Suction has to hold a small pool cleaner to floors and walls while jolts of 0.4 to 0.7 N s push it along. This part spreads the suction round the cleaner's foot.

- Datum: the floor, and the foot's vertical axis.
- It turns freely on a neck of 103.5 mm diameter, in a groove from 15.2 to 19 mm above the floor. The groove's upper flank reaches radius 58 mm, its lower one 60 mm.
- A fixed cover has its lower edge at height 22, out to radius 105.
- A fixed strap crosses the edge on one side: its underside is 20 mm high at radius 200 and rises inward.
- It must stay within 450 mm across.
- About half of the pump's 4 to 7 m³/h must pass under or through it, at roughly 1 kPa at most, also when suction presses it down.
- It must ride over small steps and follow curved corners.
- Sand, sun, chlorine; 30,000 a year and spares.

Following a curve without losing suction calls for a soft skin: TPU, 3 mm thick, injection moulded. It is a shallow cone that rises 14 mm from the lip to the hub. The 105 mm bore gives 0.75 mm of play a side.

The lip lies on the floor from radius 182 mm outward. Thirty-six grooves under it, 8 × 1.6 mm, let water sweep in along the floor, and 45 vents of about 4.5 mm let more in from above. The grooves and the vents inside the lip give some 1,030 mm². Half of 7 m³/h then takes about 1 kPa and holds the disc with about 110 N.

That load presses the cone down, so 36 radial ridges, 2 mm thick and up to 6 mm high, stand on the floor and keep the ways open. On top, nine groups of seven fins stiffen the outer ring radially, while the skin between the groups can still bend.

The edge has nine lobes and leans outward by 35°, so it climbs steps. It measures about 396 mm across.

CAD program (build123d, mm):

```python
"""Disc."""

import functools
import math
from build123d import *

DRAFT = 1
DISC_T = 3
DISC_BORE_R = 52.5
DISC_HUB_R, DISC_HUB_Z, DISC_STEP = 69, 15.5, 1.5  # the raised ring round the foot
DISC_LIP_R = 182  # from here outward it lies on the floor
LOBES, LOBE_R, BAY_R = 9, 196, 184
EDGE_LEAN = 35
FINS, FIN_STEP, FIN_T = 7, 3.8, 2.8
FIN_START_R, FIN_CREST, FIN_TIP = 133, (165, 12.2), (206, 8.5)
VENTS, VENT_D, VENT_FIRST_R, VENT_PITCH = 5, 4.5, 118, 16
GROOVE_W, GROOVE_H, GROOVE_STEPS = 8, 1.6, (-2.5, -0.5, 0.5, 2.5)  # under the lip, between the fins: water sweeps in along the floor
RIDGES, RIDGE_T, RIDGE_START_R = 36, 2, 115  # under the finned ring: they keep it off the floor, and its grooves and vents open
FLANGE_Z = 22
ON_FLOOR = (Align.CENTER, Align.CENTER, Align.MIN)


def tan(degrees):
    return math.tan(math.radians(degrees))


def polar(radius, degrees):
    return Vector(radius, 0).rotate(Axis.Z, degrees)


def outline(*points):
    """A face through the points, in the order given."""
    face = Face(Wire.make_polygon(points))
    return face if face.normal_at().Z > 0 else -face


def turned(*points):
    """A solid of revolution about z through (radius, z) points."""
    with BuildPart() as part:
        with BuildSketch(Plane.XZ):
            add(outline(*points))
        revolve(axis=Axis.Z)
    return part.part


def slab(face, half, draft=DRAFT):
    """A side view, drawn out to both sides of the parting plane y = 0."""
    with BuildPart() as part:
        with BuildSketch(Plane.XZ):
            add(face)
        extrude(amount=half, both=True, taper=draft)
    return part.part


def wedge(half, z0, z1, draft, reach=150):
    """All that lies within half of y = 0 at z1; it widens by the draft toward z0."""
    low = half + (z1 - z0) * tan(draft)
    with BuildPart() as part:
        with BuildSketch(Plane.YZ):
            add(outline((-low, z0), (low, z0), (half, z1), (-half, z1)))
        extrude(amount=reach, both=True)
    return part.part


DISC_UNDERSIDE = ((DISC_HUB_R - DISC_STEP - 1.5, DISC_HUB_Z), (DISC_HUB_R - 1, DISC_HUB_Z - DISC_STEP), (DISC_LIP_R, 0))


def disc_edge(z):
    """The wavy edge at height z: it leans outward, so that it rides over steps in the floor."""
    grow, pitch = z * tan(EDGE_LEAN), 360 / LOBES
    points = [polar((LOBE_R + BAY_R) / 2 + (LOBE_R - BAY_R) / 2 * math.cos(k * math.pi / 2) + grow, k * pitch / 4) + (0, 0, z) for k in range(4 * LOBES)]
    return Wire([Edge.make_spline(points, periodic=True, parameters=list(range(4 * LOBES + 1)))])


def disc_bowl(top=FLANGE_Z):
    return Solid.make_loft([disc_edge(-1), disc_edge(top)], ruled=True)


def disc_grooves():
    """The grooves under the lip"""
    with BuildPart() as groove:
        with BuildSketch(Plane.YZ.offset(FIN_CREST[0] - 5)):
            add(outline((-GROOVE_W / 2 - 0.5, -1), (GROOVE_W / 2 + 0.5, -1), (GROOVE_W / 2 - 0.3, GROOVE_H), (0.3 - GROOVE_W / 2, GROOVE_H)))
        extrude(amount=FIN_TIP[0] - FIN_CREST[0] + 5)
    return [groove.part.rotate(Axis.Z, (lobe + 0.5) * 360 / LOBES + k * FIN_STEP) for lobe in range(LOBES) for k in GROOVE_STEPS]


def disc_ridges():
    """They stand on the floor from the fins' roots to the lip; the inner end is a ramp"""
    (hub_r, hub_z), (lip_r, _) = DISC_UNDERSIDE[1:]
    under = lambda r: hub_z * (lip_r - r) / (lip_r - hub_r)
    with BuildPart() as ridge:
        add(slab(outline((FIN_START_R, 0), (lip_r + 1, 0), (lip_r + 1, 1), (RIDGE_START_R, under(RIDGE_START_R) + 1), (RIDGE_START_R, under(RIDGE_START_R) + 0.2)), RIDGE_T, 0))
        add(wedge(RIDGE_T / 2, 0, under(RIDGE_START_R) + 1, -DRAFT, 2 * lip_r), mode=Mode.INTERSECT)
    return [ridge.part.rotate(Axis.Z, (k + 0.5) * 360 / RIDGES) for k in range(RIDGES)]


@functools.cache
def disc_blank():
    """The disc before its edge is shaped."""
    far, hub_top = FIN_TIP[0] + 8, DISC_HUB_Z + DISC_T
    skin = lambda r: DISC_T + (DISC_HUB_Z - DISC_STEP) * (DISC_LIP_R - r) / (DISC_LIP_R - DISC_HUB_R)
    with BuildPart() as fin:
        with BuildSketch(Plane.XZ):
            with BuildLine():
                crest = ThreePointArc((FIN_START_R, skin(FIN_START_R) - 0.3), FIN_CREST, FIN_TIP)
                Polyline(crest @ 1, (FIN_TIP[0], 1.5), (DISC_LIP_R, 1.5), (FIN_START_R, skin(FIN_START_R) - 1.5), crest @ 0)
            make_face()
        extrude(amount=FIN_T, both=True)
        add(wedge(FIN_T / 2 - 0.4, 0, FIN_CREST[1] + 1, 2, far), mode=Mode.INTERSECT)
    with BuildPart() as disc:
        add(turned((DISC_BORE_R, DISC_HUB_Z), *DISC_UNDERSIDE, (far, 0), (far, DISC_T), (DISC_LIP_R, DISC_T), (DISC_HUB_R + 1.5, skin(DISC_HUB_R + 1.5)),
                   (DISC_HUB_R - 0.5, hub_top), (DISC_BORE_R + 0.2, hub_top)))
        add([fin.part.rotate(Axis.Z, (lobe + 0.5) * 360 / LOBES + (k - (FINS - 1) / 2) * FIN_STEP) for lobe in range(LOBES) for k in range(FINS)])
        with Locations(*[polar(VENT_FIRST_R + k * VENT_PITCH, lobe * 360 / LOBES) - (0, 0, 1) for lobe in range(LOBES) for k in range(VENTS)]):
            Cone(VENT_D / 2 - 0.1, VENT_D / 2 + 0.2, DISC_HUB_Z, align=ON_FLOOR, mode=Mode.SUBTRACT)
    return disc.part


with BuildPart() as disc:
    add(disc_blank())
    add(disc_bowl(), mode=Mode.INTERSECT)
    add(disc_grooves(), mode=Mode.SUBTRACT)
    add(disc_ridges())

result = disc.part
```
